At the right end of a cleaning robot's brush head, one arm must hold the roller and its motor and close the back of the chain case. We build 300 a year. Positions are x forward and z up, in mm, with the head level.

- Head beam: two M8 screws at x 372, z 78 and 110.
- Roller shaft, 12 mm, at x 482, z 81. Its flange bearing sits on the inner face with two M6 screws, 48 mm apart along x.
- Motor at x 325, z 89: pilot 26 mm, four M5 screws on a 46 mm circle. It must shift 2.5 mm each way along x to set the chain.
- Chain: runs on the outer face, 24 mm round each shaft. Its case has M4 screws at (328, 126), (478, 112), (330, 52) and (476, 50.5).
- Skid on the inner face: M5 screws at (415, 58) and (496, 55).

The chain pulls up to 302 N. At the lowest setting the roller's axis is only 43 mm above the glass, and the arm must never touch it. Always wet.

Since the chain case needs a back, I give the arm the outline of the case and let it be that back. One flat piece of 6 mm 5052, laser cut, tapped and powder coated, replaces an arm and a cover.

The loads run along the sheet and are small for it. The chain runs 23 mm off the outer face, 26 mm from the middle of the sheet, so its 302 N also bends the sheet with 7.9 N m. Even across the pilot's slot, where 62 mm of height is left, that makes 21 MPa; 5052-H32 yields at about 160 MPa. Thickness is set by the threads: 6 mm takes the M6, M5 and M4 screws directly, so no nuts stand in the chain's way.

Round the roller the nose has a 36 mm radius. That leaves 12 mm outside the chain and 7 mm above the glass at the lowest setting. The rear part is deeper, from z 45 to 133, to surround the motor's chain wheel and reach the case screws.

The motor's pilot and its four screws all sit in slots with 2.5 mm of travel each way along x, nearly in line with the chain, so moving the motor tightens it. The shaft passes through a 20 mm hole, and the M8 screws through 9 mm holes.

The model, in OpenSCAD:

```openscad
// Drive arm.

$fn = 96;

// ISO 273 medium
CLEAR_M5 = 5.5;
CLEAR_M8 = 9;
BLOCK_M8 = 16;
FLANGE_BOLTS = 48;
HEAD_X = 372;
HEAD_Z = 94;
HEAD_HALF = 570;
ARM_T = 6;
NOSE_R = 36;
SHAFT_HOLE = 20;
SKID_SCREWS = [[415, 58], [496, 55]];
BRUSH_X = 482;
BRUSH_Z = 81;
MOTOR_X = 325;
MOTOR_Z = 89;
MOTOR_PILOT = 26;
MOTOR_CIRCLE = 46;
CHAIN_SET = 2.5;
COVER_BACK = 292;
COVER_LOW = 45;
CASE_TOP = 133;
CASE_KINK = 398;
CASE_CORNER = 14;
CASE_SCREWS = [[328, 126], [478, 112], [330, 52], [476, 50.5]];

BRUSH = [BRUSH_X, BRUSH_Z];
MOTOR = [MOTOR_X, MOTOR_Z];
// Wheels as [x, z, r]
CASE = [
    [COVER_BACK + CASE_CORNER, COVER_LOW + CASE_CORNER, CASE_CORNER],
    [BRUSH_X, BRUSH_Z, NOSE_R],
    [CASE_KINK, CASE_TOP - 3.5, 3.5],
    [COVER_BACK + 2, CASE_TOP - 2, 2]
];
ARM_SCREWS = [for (z = [-BLOCK_M8, BLOCK_M8]) [HEAD_X, HEAD_Z + z]];

// A side view at y: sketch in x and z; it extrudes to the right.
module section(y = 0) {
    translate([0, y, 0]) rotate([90, 0, 0]) children();
}

// Four places on a bolt circle.
module bolt_circle(centre, circle) {
    translate(centre)
        for (k = [0:3])
            rotate(45 + 90 * k) translate([circle / 2, 0]) rotate(-45 - 90 * k) children();
}

// The area inside a taut band round [x, y, r].
module wrap(wheels) {
    hull()
        for (w = wheels)
            translate([w[0], w[1]]) circle(r = w[2]);
}

module holes(places, d) {
    for (p = places)
        translate(p) circle(d = d);
}

// A slot along x, with its end centres the given length apart.
module slot(length, d) {
    hull()
        for (x = [-length / 2, length / 2])
            translate([x, 0]) circle(d = d);
}

module arm_holes() {
    holes(ARM_SCREWS, CLEAR_M8);
    holes([BRUSH], SHAFT_HOLE);
    holes([for (x = [-FLANGE_BOLTS / 2, FLANGE_BOLTS / 2]) BRUSH + [x, 0]], 6);
    holes(SKID_SCREWS, 5);
}

module arm() {
    section(-HEAD_HALF)
        linear_extrude(height = ARM_T)
            difference() {
                wrap(CASE);
                arm_holes();
                translate(MOTOR) slot(2 * CHAIN_SET, MOTOR_PILOT + 0.4);
                bolt_circle(MOTOR, MOTOR_CIRCLE) slot(2 * CHAIN_SET, CLEAR_M5);
                holes(CASE_SCREWS, 4);
            }
}

arm();
```
